On a small walking robot, each free-turning crank needs a pivot through a fixed leg. The leg is 7 mm thick and has a 2.18 mm through hole; take its inner face as the datum. The crank's hub starts at 7.2 mm. Its 1.99 mm bore is 8.1 mm deep and ends in a D over the last 4.8 mm, with the flat 0.6 mm from the axis. Pin and crank turn together in the leg at up to 100 rpm, and the assembly must keep itself from being pushed too tight.  The crank's load is at most 10.7 N, acting at 20.7 mm. With four in each kit, 200,000 are needed a year.

The pin has to grip the crank and run in the leg, so only its outer end holds. I head it from C10C wire at 2 mm and plate it with nickel. At the leg's outer face the load gives 10.7 × 13.7 = 147 N mm, or 187 MPa, which cold-headed steel stands.

Under the head the pin is 15.5 mm long. Its tip reaches the bottom of the crank's bore while the head is still 0.2 mm off the leg. With the hub's own 0.2 mm, the leg keeps 0.4 mm of end play however hard the crank is pushed on.

The last 5.5 mm has a flat at 0.6 mm from the axis, to enter the bore's D, and a knurl behind it grips the round part. The head is 3.8 mm across and 0.8 mm thick.

The model, in build123d:

```python
"""Idler pin. Its flatted tip bottoms in the crank's hub and so sets the end play.
The knurl behind the flat is rolled on but drawn smooth here: it lies from 7.7 to 10 mm under the head, and stays below 2.18 mm across to pass through the leg."""

from build123d import *

PIN_D = 2
LEAD_IN = 0.3
PIN_HEAD_D, PIN_HEAD_THICK, PIN_EDGE = 3.8, 0.8, 0.25
IDLER_PIN_LONG = 15.5
KEY_AT, KEY_LONG = 0.6, 5.5  # the flat's distance from the axis, and its length from the tip
BASE = (Align.CENTER, Align.CENTER, Align.MIN)
TOP = (Align.CENTER, Align.CENTER, Align.MAX)


def block(x0, x1, y0, y1, z0, z1, draft=0):
    """A block with these sizes at z0, which narrows by the draft on its way to z1."""
    with BuildPart() as part:
        with BuildSketch(Plane.XY.offset(z0)):
            with Locations(((x0 + x1) / 2, (y0 + y1) / 2)):
                Rectangle(x1 - x0, y1 - y0)
        extrude(amount=z1 - z0, taper=draft)
    return part.part


def headed_pin(long):
    """A flat-headed pin; z = 0 lies under the head."""
    with BuildPart() as pin:
        Cylinder(PIN_HEAD_D / 2, PIN_HEAD_THICK, align=TOP)
        fillet(pin.edges().sort_by(Axis.Z)[0], PIN_EDGE)
        Cylinder(PIN_D / 2, long, align=BASE)
        chamfer(pin.edges().sort_by(Axis.Z)[-1], LEAD_IN)
    return pin.part


def key_flat(end, way):
    """What is taken from the +x side of a pin whose end lies at z = end and points the given way."""
    return block(KEY_AT, PIN_D, -PIN_D, PIN_D, end - way * KEY_LONG, end)


with BuildPart() as pin:
    add(headed_pin(IDLER_PIN_LONG))
    add(key_flat(IDLER_PIN_LONG, 1), mode=Mode.SUBTRACT)

result = pin.part
```
